Needed: a support for the short input shaft of a robot's elbow gear, which a toothed belt drives at up to 4,800 rpm. It also closes the gear. All depths are from the gear's outer face, positive into the gear.

- Gear housing: 100 mm flange, 62 mm bore, twelve M4 screws on 91 mm, which go on into the arm.
- The gear's flexible cup turns inside, from 4.5 mm on, and in it the wave generator, from 5 mm on. The wave generator has a hollow 38 mm wide, with its floor at 18, from which its 13 mm hub stands up to 17.
- Shaft: 10 mm, in two ball bearings of 30 mm outside and 9 mm width, whose contact seals close the gear round the shaft. The shaft's collar and the wave generator's hub clamp their inner rings, with a 3 mm spacer ring between them. The shaft must be held both ways along its axis.
- Belt: its middle runs at −15.5, and nothing may reach beyond −8, screw heads included.
- Belt pull: 250 N, with pretension.
- 2,000 a year.

The belt hangs outside both bearings, so they should stand as far apart as the gear allows. I use its hollow. A nose of 36 mm runs into it with 1 mm of air all round and ends at 17, 1 mm off the floor.

The bearings sit on both sides of a 3 mm rib, with their centres 12 mm apart. The outer one then carries 250 x 28/12 = 580 N, which suits its size. The rib stops both outer rings and so holds the shaft both ways. The seats are bored 0.01 mm under size for a light press fit.

It is turned from 6061-T6 and drilled. A 61.96 mm spigot centres it in the gear. The flange is 4 mm thick and uses the gear's own twelve screws, whose 4 mm heads end at −8. The wall around the bearings in the nose is 3 mm.

CAD program (FreeCAD, mm):

```python
"""A3 bearing cap."""

import math
import FreeCAD as App
import Part
from FreeCAD import Vector

CLEAR = {2.5: 2.9, 3: 3.4, 4: 4.5, 5: 5.5, 6: 6.6, 8: 9, 10: 11}
PLAY = 0.04
SMALL_PRESS = 0.01

# A3 gear
flange = 100
cup = 62
dish = 38  # the wave generator's hollow
circle, count, m = 91, 12, 4  # fixed bolts

RIB = 3

# A3 cap; steps: (diameter, up to z)
start = -4
outside = ((flange, 0), (cup - PLAY, 4), (dish - 2, 17))
inside = ((30 - SMALL_PRESS, 5), (26, 5 + RIB), (30 - SMALL_PRESS, 17))
chamfer = 0.4
deep = 4


def spun(points):
    """Revolves the section (r, z) about Z."""
    corners = [Vector(r, 0, z) for r, z in points]
    half = Part.Face(Part.makePolygon(corners + corners[:1]))
    return half.revolve(Vector(0, 0, 0), Vector(0, 0, 1), 360)


def contour(start, steps, chamfer, way):
    """Points (r, z) along a stepped wall, way 1 outside and -1 inside, with its proud corners chamfered."""
    points = []
    for (d, end), before, after in zip(steps, (None, *steps), (*steps[1:], None)):
        for z, other, inward in ((start, before, 1), (end, after, -1)):
            proud = other is None or way * (d - other[0]) > 3 * chamfer
            points += ([(d / 2 - way * chamfer, z), (d / 2, z + inward * chamfer)] if proud else [(d / 2, z)])[::inward]
        start = end
    return points


bore = contour(start, inside, chamfer, -1)
part = spun(contour(start, outside, chamfer, 1) + bore[::-1])

screws = []
for k in range(count):
    angle = 2 * math.pi * (k + 0.5) / count
    place = Vector(circle / 2 * math.cos(angle), circle / 2 * math.sin(angle), start)
    screws.append(Part.makeCylinder(CLEAR[m] / 2, deep, place))

result = part.cut(screws)
Part.show(result)
```
